Two of these, welded end to end, make a clamp round a knurled steel tube of 70. It works as a height stop on a wheelchair's seat column and must not slide under 5,000 N. Fitters move it along and round the tube, so it must free itself when the bolt is slackened.

Look along the tube, with its axis as zero. The halves meet 180° from the bolt. An M8 bolt crosses 41.5 above the axis and draws two steel barrels together, one per half. Each barrel is 18 across and 41 long, parallel to the tube, its centre 22.75 to the side. The bolt passes through the barrels at mid-length; its head and washer are 13 across and sink into one of them.

The bolt is tightened to 20 N m, about 12.5 kN. The tube's wall is 3 mm, so spread the squeeze over some 40 mm of length. Indoor air. Quantity: 600 halves a year.

A strip that wraps the tube grips most of the way round and springs open by itself. Each half is cut flat from 2 mm S355, 44 wide, with its window. It is then rolled to the tube, formed round a mandrel for the loop, welded and blackened.

The bolt's lever raises the hoop's pull to 12.5 × 41.5 / 36 = 14.4 kN. Over 44 × 2 mm that is 164 MPa, also in the butt weld between the halves, which must go right through. Each half presses the tube with 12.5 + 14.4 = 26.9 kN, so with a friction of 0.12 on the knurl the clamp holds at least 2 × 26.9 × 0.12 = 6.5 kN.

The strip leaves the tube, runs round the barrel at an inner radius of 9.25, and comes back to lie on itself over 30°, where two spot welds close the loop. The barrel can turn in it and line up with the bolt.

The window is 17.5 wide, so the 13 mm head and its washer pass. It leaves 13 mm of strip on each side. The loops also bend, so they need a test.

CAD program (build123d, mm):

```python
"""Clamp band. Its end leaves the tube, loops round its barrel, and comes back to a lap with two spot welds of 7."""

from math import acos, atan2, cos, degrees, hypot, radians, sin
from build123d import *

TUBE_D = 70
BAND_W = 44
WINDOW_W = 17.5
BAND_T, LOOP_R, LOOP_CENTRE = 2, 9.25, (23, 41.5)
LAP_ANGLE, LAP_GAP, WINDOW_TAIL = 30, 0.02, 12


def polar(radius, angle, centre=(0, 0)):
    return centre[0] + radius * cos(radians(angle)), centre[1] + radius * sin(radians(angle))


BAND_R = (TUBE_D + BAND_T) / 2
LAP_R = BAND_R + BAND_T + LAP_GAP
EYE_R = LOOP_R + BAND_T / 2
LOOP_REACH, LOOP_ANGLE = hypot(*LOOP_CENTRE), degrees(atan2(LOOP_CENTRE[1], LOOP_CENTRE[0]))
LEAVE_ANGLE = LOOP_ANGLE - degrees(acos((BAND_R + EYE_R) / LOOP_REACH))
RETURN_ANGLE = LOOP_ANGLE - degrees(acos((LAP_R - EYE_R) / LOOP_REACH))

with BuildPart() as band:
    with BuildSketch():
        with BuildLine():
            for side in (-BAND_T / 2, BAND_T / 2):
                hoop = CenterArc((0, 0), BAND_R + side, -90, 90 + LEAVE_ANGLE)
                eye = CenterArc(LOOP_CENTRE, EYE_R - side, RETURN_ANGLE, LEAVE_ANGLE + 180 - RETURN_ANGLE)
                lap = CenterArc((0, 0), LAP_R - side, RETURN_ANGLE - LAP_ANGLE, LAP_ANGLE)
                Line(hoop @ 1, eye @ 1)
                Line(eye @ 0, lap @ 1)
            Line(hoop @ 0, (0, -TUBE_D / 2))
            Line(lap @ 0, polar(LAP_R + BAND_T / 2, RETURN_ANGLE - LAP_ANGLE))
        make_face()
    extrude(amount=BAND_W / 2, both=True)
    # The window for the bolt runs right through the loop
    with BuildSketch():
        with BuildLine():
            eye = CenterArc(LOOP_CENTRE, EYE_R, RETURN_ANGLE, LEAVE_ANGLE + 180 - RETURN_ANGLE)
            PolarLine(eye @ 0, WINDOW_TAIL, RETURN_ANGLE - 90)
            PolarLine(eye @ 1, 2 * BAND_T, LEAVE_ANGLE - 90)
        trace(line_width=2 * BAND_T)
    extrude(amount=WINDOW_W / 2, both=True, mode=Mode.SUBTRACT)

result = band.part
```
